This is the front and sides of an LED light panel's case. The datum is the centre of the outer front face: x right, y up, depth backwards.

- Lenses, 20 mm across, shine through the face: 40 rows 23 mm apart, eight per row at 32 mm. The top row runs from x −120 to 104, the next from −104 to 120, and so on alternately.
- Light modules, 266 mm wide and together 919 mm tall, enter from behind.
- A flat cover, 297 x 951 mm with R19.5 corners, closes the back at depth 69. Its M3 screws are at x ±141, y ±80, ±240, ±400, and at x ±70, y ±468.
- Cut-outs centred at depth 35, depth x height: left wall, switch 22 x 30 at y −194 and inlet 27.4 x 31.4 at y −251, with M3 screws 40 apart vertically; right wall, display 38 x 60 at y 284.
- Bottom: M6 nuts at x ±90, depth 17 and 53; M4 earth stud at x −115, depth 35.
- Side walls release 60 m³/h of warm air; no finger may enter.
- 3,000 a year, no large press tools.

One blank of 1 mm DC01, turret-punched, folded and powder-coated, gives the face, four walls and the rear lips without a large tool. The outside is 298 x 952 mm. At each corner a tongue rolls round to R20 and is welded; 2 mm reliefs and 0.2 mm seams let the folds close.

The lips are 14 mm wide. They carry 4.2 mm holes for clinch nuts and leave an opening of 270 x 924 mm, enough for the modules.

The 320 face holes are 19.5 mm, so a 20 mm lens cannot fall out, and at least 8 mm of steel remains between them.

Each side wall has 42 groups of 8 x 1.5 mm slots and 2.4 mm dots, left out around the switch, inlet and display. Together they open 11,400 mm². At 60 m³/h the air leaves at about 1.5 m/s, and no finger passes.

The part in FreeCAD (millimetres):

```python
"""Front shell. One blank: face, four walls with lips, and four tongues that roll round the corners and are welded."""

import math

import FreeCAD as App
import Part
from FreeCAD import Vector

W, H, D = 298, 952, 70
CORNER, SHEET, BEND_R = 20, 1, 1
EDGE = SHEET + BEND_R
SHELL_D = D - SHEET
LIP, LIP_SCREW = 14, 8  # rear lips, and their screws from the outside
RELIEF, SEAM = 2, 0.2  # reliefs and weld gaps at the corners
COVER_SCREWS = [(s * (W / 2 - LIP_SCREW), y) for s in (-1, 1) for y in range(-400, 401, 160)]
COVER_SCREWS += [(x, s * (H / 2 - LIP_SCREW)) for s in (-1, 1) for x in (-70, 70)]
M3_CLEAR = 3.4
ROWS, COLUMNS, PITCH, ROW_PITCH = 40, 8, 32, 23
LENS_HOLE = 19.5


def spot(row, column):
    return (column - (COLUMNS - 0.5 - row % 2) / 2) * PITCH, ((ROWS - 1) / 2 - row) * ROW_PITCH


SPOTS = [spot(r, c) for r in range(ROWS) for c in range(COLUMNS)]
VENT_ROWS, VENT_PITCH, VENT_LOW = 50, 15.9, -392
VENT_SLOT, VENT_DOT = (8, 1.5), 2.4
VENT_BAR, VENT_ARM, VENT_ANGLE = 23, 6.3, 33
VENT_SLOTS = [(k * VENT_BAR, 0, 90) for k in (-1, 0, 1)]
VENT_SLOTS += [(s * VENT_BAR / 2 + k * VENT_ARM * math.cos(math.radians(a)), k * VENT_ARM * math.sin(math.radians(a)), a)
               for s in (-1, 1) for a in (VENT_ANGLE, -VENT_ANGLE) for k in (-1, 1)]
NEAR_VENTS = [VENT_LOW + k * VENT_PITCH for k in range(VENT_ROWS) if not 7 <= k < 15]
FAR_VENTS = [VENT_LOW + k * VENT_PITCH for k in range(VENT_ROWS) if not 39 <= k < 47]
SWITCH_Y, SWITCH_CUT = -194, (22, 30)  # cut-out of a double-pole 16 A rocker
INLET_Y, INLET_CUT, INLET_SCREWS = -251, (27.4, 31.4), 40  # fused IEC 60320 C14 inlet
DISPLAY_Y, DISPLAY_CUT = 284, (38, 60)
M3_CLINCH, M4_STUD, M6_CLINCH = 4.2, 4, 8.7  # holes for self-clinching parts
BOLTS = [(x, y) for x in (-90, 90) for y in (-18, 18)]
SHELL_EARTH = (-115, 0)
ORIGIN, X, Y, Z = Vector(0, 0, 0), Vector(1, 0, 0), Vector(0, 1, 0), Vector(0, 0, 1)
NEAR = App.Placement(Vector(-W / 2, 0, -D / 2), Y, -90)
FAR = App.Placement(Vector(W / 2, 0, -D / 2), Y, 90)


def bend(start, end, centre):
    """The short arc from start to end."""
    middle = (start + end) * 0.5 - centre
    middle.normalize()
    return Part.Arc(start, centre + middle * (start - centre).Length, end).toShape()


def folded_wall(half, reach):
    """A wall with its two bends and its lip."""
    points = [
        Vector(x, -reach, z)
        for x, z in (
            (half - EDGE, 0),
            (half, -EDGE),
            (half, EDGE - SHELL_D),
            (half - EDGE, -SHELL_D),
            (half - LIP, -SHELL_D),
            (half - LIP, SHEET - SHELL_D),
            (half - EDGE, SHEET - SHELL_D),
            (half - SHEET, EDGE - SHELL_D),
            (half - SHEET, -EDGE),
            (half - EDGE, -SHEET),
        )
    ]
    front = Vector(half - EDGE, -reach, -EDGE)
    rear = Vector(half - EDGE, -reach, EDGE - SHELL_D)
    edges = [Part.makeLine(a, b) for a, b in zip(points, points[1:] + points[:1])]
    for i, centre in ((0, front), (2, rear), (6, rear), (8, front)):
        edges[i] = bend(points[i], points[i + 1], centre)
    return Part.Face(Part.Wire(edges)).extrude(Vector(0, 2 * reach, 0))


def rectangle(x, y, width, height):
    a, b = width / 2, height / 2
    corners = [(-a, -b), (a, -b), (a, b), (-a, b), (-a, -b)]
    return Part.makePolygon([Vector(x + u, y + v, 0) for u, v in corners])


def circle(x, y, diameter):
    return Part.Wire([Part.makeCircle(diameter / 2, Vector(x, y, 0))])


def slot(x, y, length, width, angle):
    r = width / 2
    e = length / 2 - r
    a, b, c, d = Vector(-e, -r, 0), Vector(e, -r, 0), Vector(e, r, 0), Vector(-e, r, 0)
    wire = Part.Wire([
        Part.makeLine(a, b),
        Part.Arc(b, Vector(length / 2, 0, 0), c).toShape(),
        Part.makeLine(c, d),
        Part.Arc(d, Vector(-length / 2, 0, 0), a).toShape(),
    ])
    wire.Placement = App.Placement(Vector(x, y, 0), Z, angle)
    return wire


def vents(heights):
    """The outlines of the vents of a wall."""
    slots = [slot(x, y + h, *VENT_SLOT, angle) for x, y, angle in VENT_SLOTS for h in heights]
    return slots + [circle(s * VENT_BAR / 2, h, VENT_DOT) for s in (-1, 1) for h in heights]


def sheet(outlines):
    """A flat sheet below XY: the first outline, less the others."""
    return Part.makeFace(outlines, "Part::FaceMakerBullseye").extrude(Vector(0, 0, -SHEET))


x, y = W / 2 - CORNER, H / 2 - CORNER
side = folded_wall(W / 2, y - RELIEF).cut(
    Part.makeBox(W, H, SHELL_D - 2 * EDGE, Vector(-W / 2, -H / 2, EDGE - SHELL_D))
)
sides = [side, side.mirror(ORIGIN, X)]
end = folded_wall(H / 2, x - SEAM)
ends = [end.rotated(ORIGIN, Z, angle) for angle in (90, -90)]
corner = Vector(x, y, -SHELL_D)
tongue = Part.makeCylinder(CORNER, SHELL_D - SHEET, corner, Z, 90).cut(
    Part.makeCylinder(CORNER - SHEET, SHELL_D - SHEET, corner, Z, 90)
)
tongues = [tongue, tongue.mirror(ORIGIN, X)]
tongues += [t.mirror(ORIGIN, Y) for t in tongues]
cover_holes = [Part.makeCylinder(M3_CLINCH / 2, SHEET, Vector(u, v, -SHELL_D)) for u, v in COVER_SCREWS]
bottom_holes = [
    Part.makeCylinder(diameter / 2, SHEET, Vector(u, -H / 2, v - D / 2), Y)
    for (u, v), diameter in [(bolt, M6_CLINCH) for bolt in BOLTS] + [(SHELL_EARTH, M4_STUD)]
]
shell = sides[0].multiFuse(sides[1:] + ends + tongues).cut(cover_holes + bottom_holes)

inset = SHEET + SEAM / 2
outline = Part.makeBox(W - 2 * inset, H - 2 * inset, SHEET, Vector(inset - W / 2, inset - H / 2, -SHEET))
outline = outline.makeFillet(CORNER - inset, [e for e in outline.Edges if e.BoundBox.ZLength > SHEET / 2])
face = sheet(
    [rectangle(0, 0, W - 2 * EDGE, H - 2 * EDGE)] + [circle(u, v, LENS_HOLE) for u, v in SPOTS]
).common(outline)
near = sheet(
    [
        rectangle(SHEET / 2, 0, SHELL_D - 2 * EDGE, 2 * y),
        rectangle(0, SWITCH_Y, *SWITCH_CUT),
        rectangle(0, INLET_Y, *INLET_CUT),
    ]
    + [circle(0, INLET_Y + s * INLET_SCREWS / 2, M3_CLEAR) for s in (-1, 1)]
    + vents(NEAR_VENTS)
)
near.Placement = NEAR
far = sheet(
    [
        rectangle(-SHEET / 2, 0, SHELL_D - 2 * EDGE, 2 * y),
        rectangle(0, DISPLAY_Y, *DISPLAY_CUT),
    ]
    + vents(FAR_VENTS)
)
far.Placement = FAR

result = shell.multiFuse([face, near, far])
Part.show(result)
```
